- During a robot's proof run, a pair of these holds a bar with steel discs out in front of the flange.
- Datum: x = 0 is the front face of a steel adapter, 120 mm across, on the flange's axis; y is sideways.
- Bar: M30, its axis square to the pair, at x = 173, y = -62. A 28 mm spacer tube, 45 mm across, sits on it between the two.
- Discs: 234 mm across, stacked on the bar against the outer faces.
- Room at the adapter: the inner faces lie 14 mm either side of the axis, and screw heads begin 36.8 mm from it: two beside each plate, 13 mm across, at y = ±25.
- Load: 29 kg each, in any direction; about 0.9 kN with the robot's peak acceleration.
- 200 a year, handled often.

Each plate is a cantilever from the adapter to the bar. Flatwise bending is the worst: 900 N x 0.173 m = 156 N m.

Between the inner face at 14 mm and the screw heads at 36.8 mm there is room for 20 mm of steel, with 2.8 mm left. At the adapter the plate is 56 mm wide, so its section modulus is 56 x 20² / 6 = 3,730 mm³ and the stress is 42 MPa. That leaves out the help of the other plate through the spacer. S235 is ample, and it welds well to adapter and spacer.

The 2.8 mm is too little for a weld beside the screw heads. On the outer face the fillet to the adapter must keep to the middle 32 mm, between the two heads; the inner face is welded over its full width. With a throat of 5 mm, the outer fillet carries 156 N m / 20 mm = 7.8 kN on 160 mm², or 49 MPa, which is well within S235.

The outline starts square on the axis and swings down to the bar, 62 mm to one side. A 31 mm hole lets the M30 bar slide through, with at least 20 mm of metal round it. The corners at the bar's end are rounded.

Both plates have the same outline and no handed features, so one laser program serves. They are tumbled for the hands that load the discs, then welded and painted.

CAD program (build123d, mm):

```python
"""Load plate. x is measured from the robot's wrist centre, so the adapter's front face, the brief's x = 0, is at x = 195 here; z runs through the thickness."""

import math
from build123d import *

ORIGIN = (0, 0)
ADAPTER_END = 195
LOAD_AT = (368, -62)
LOAD_BAR = 30
LOAD_PLATE = [(ADAPTER_END, -28, 0), (255, -30, 60), (335, -98, 40), (408, -98, 8), (408, -26, 30), (270, 28, 60), (ADAPTER_END, 28, 0)]
LOAD_PLATE_THICK = 20


def outline(points, radius=0.0):
    """A polygon with round corners; a third number in a point is that corner's own radius."""
    corners = [(Vector(*p[:2]), p[2] if len(p) > 2 else radius) for p in points]
    edges, ends = [], []
    for k, (b, r) in enumerate(corners):
        u, v = (corners[k - 1][0] - b).normalized(), (corners[(k + 1) % len(corners)][0] - b).normalized()
        half = math.acos(max(-1.0, min(1.0, u.dot(v)))) / 2
        ends.append((b + u * (r / math.tan(half)), b + v * (r / math.tan(half))))
        if r:
            edges.append(Edge.make_three_point_arc(ends[-1][0], b + (u + v).normalized() * (r / math.sin(half) - r), ends[-1][1]))
    edges += [Edge.make_line(ends[k - 1][1], ends[k][0]) for k in range(len(ends)) if (ends[k - 1][1] - ends[k][0]).length > 1e-6]
    face = Face(Wire(edges))
    return face if face.normal_at().Z > 0 else -face


def disc(d, at=ORIGIN):
    return Face(Wire.make_circle(d / 2, Plane((*at, 0))))


def less(face, *others):
    return max(face.cut(*others).faces(), key=lambda f: f.area)


with BuildPart() as plate:
    extrude(less(outline(LOAD_PLATE), disc(LOAD_BAR + 1, LOAD_AT)), LOAD_PLATE_THICK, dir=(0, 0, 1))

result = plate.part
```
